This part closes a satellite's reaction wheel and holds the upper end of its shaft. Heights count from the base's flange face, which is 160 mm across and has a centring spigot 127.94 mm in diameter and 3 mm high. The rotor is 122 mm across and reaches 42 mm; screw heads near its hub reach 45 mm. A 608 bearing (22 mm outside, 7 mm wide) sits from 48 to 55 mm, and an M24 x 1 screw above presses its outer ring down with 100 N. On a 147 mm circle are four M3 screws at 10° and every 90°, and four M4 at 45° and every 90°. A 3 mm cable leaves at 0°, 10.5 mm up. The 1.2 kg rotor sees 10 g at launch. Three a year.

The shaft runs true only if the upper bearing is concentric with the base's spigot. I therefore turn the cover from 6061-T6 and cut the 128 mm bore and the bearing seat in one chucking. The bore has 0.06 mm play on the spigot.

The seat is 22.02 mm, a slip fit, so the bearing's outer ring can move down under the preload. Above it a 36 mm boss holds 7 mm of M24 x 1 thread, with a short plain bore between thread and seat.

Launch can add 1.2 x 98 = 118 N to the 100 N preload. A 4 mm roof and 3 mm wall carry this. The wall clears the rotor by 3 mm all round, and the roof clears the screw heads by 3 mm.

A 4 mm flange takes both sets of screws: M3 closes the wheel on the bench, M4 mounts it. The cable's hole is 6 mm, to leave room for a grommet. The cover is black.

CAD program (CadQuery, mm):

```python
"""Wheel cover; z = 0 is the underside of the wheel's base, 7 mm below the flange face from which the brief counts heights."""

import cadquery as cq

CLEAR = {3: 3.4, 4: 4.5, 5: 5.5, 6: 6.6, 8: 9, 10: 11, 12: 13.5}  # ISO 273 medium
EDGE = 0.5  # lead-in chamfer
WHEEL_D = 160
WHEEL_FLANGE = 7
WHEEL_BORE = 128
WHEEL_WALL = 3
WHEEL_CIRCLE = 73.5
BEARING_D = 22
BEARING_W = 7
BEARING_Z = (7, 55)
PRELOAD_THREAD = 24
PRELOAD_H = 6
PRELOAD_NOSE = 2.5
PRELOAD_Z = BEARING_Z[1] + BEARING_W
COVER_THREAD_Z, COVER_H = PRELOAD_Z + PRELOAD_NOSE - 1, PRELOAD_Z + PRELOAD_NOSE + PRELOAD_H
COVER_FLANGE, COVER_TOP, COVER_BOSS, WHEEL_LEAD_D, WHEEL_LEAD_Z = 4, 4, 36, 6, 17.5


def half_section(*corners):
    """The half section of a round piece; a corner is (radius, z) or (radius, z, chamfer)."""
    points = []
    for k, (r, z, *edge) in enumerate(corners):
        here = cq.Vector(r, z)
        beside = [cq.Vector(*corners[j % len(corners)][:2]) for j in (k - 1, k + 1)]
        points += [here + (other - here).normalized() * edge[0] for other in beside] if edge else [here]
    return cq.Workplane("XZ").polyline(points).close()


bore, wall, roof = WHEEL_BORE / 2, WHEEL_BORE / 2 + WHEEL_WALL, BEARING_Z[1]
flange, seat, screw = WHEEL_FLANGE + COVER_FLANGE, BEARING_D / 2 + 0.01, PRELOAD_THREAD / 2
cover = half_section(
    (bore, WHEEL_FLANGE, 0.6),
    (WHEEL_D / 2, WHEEL_FLANGE, EDGE),
    (WHEEL_D / 2, flange, EDGE),
    (wall, flange),
    (wall, roof + COVER_TOP, 3),
    (COVER_BOSS / 2, roof + COVER_TOP),
    (COVER_BOSS / 2, COVER_H, 2),
    (screw, COVER_H),
    (screw, COVER_THREAD_Z),
    (screw - 0.5, COVER_THREAD_Z),
    (screw - 0.5, PRELOAD_Z),
    (seat, PRELOAD_Z),
    (seat, roof, EDGE),
    (bore, roof),
).revolve(360, (0, 0, 0), (0, 1, 0))

cover = (
    cover.copyWorkplane(cq.Workplane("YZ", origin=(wall, 0, WHEEL_LEAD_Z)))
    .pushPoints([(0, 0)])
    .hole(WHEEL_LEAD_D, WHEEL_WALL + 1)
)
for d, first in ((4, 45), (3, 10)):
    cover = (
        cover.copyWorkplane(cq.Workplane("XY", origin=(0, 0, flange)))
        .polarArray(WHEEL_CIRCLE, first, 360, 4)
        .hole(CLEAR[d], COVER_FLANGE)
    )

result = cover
```
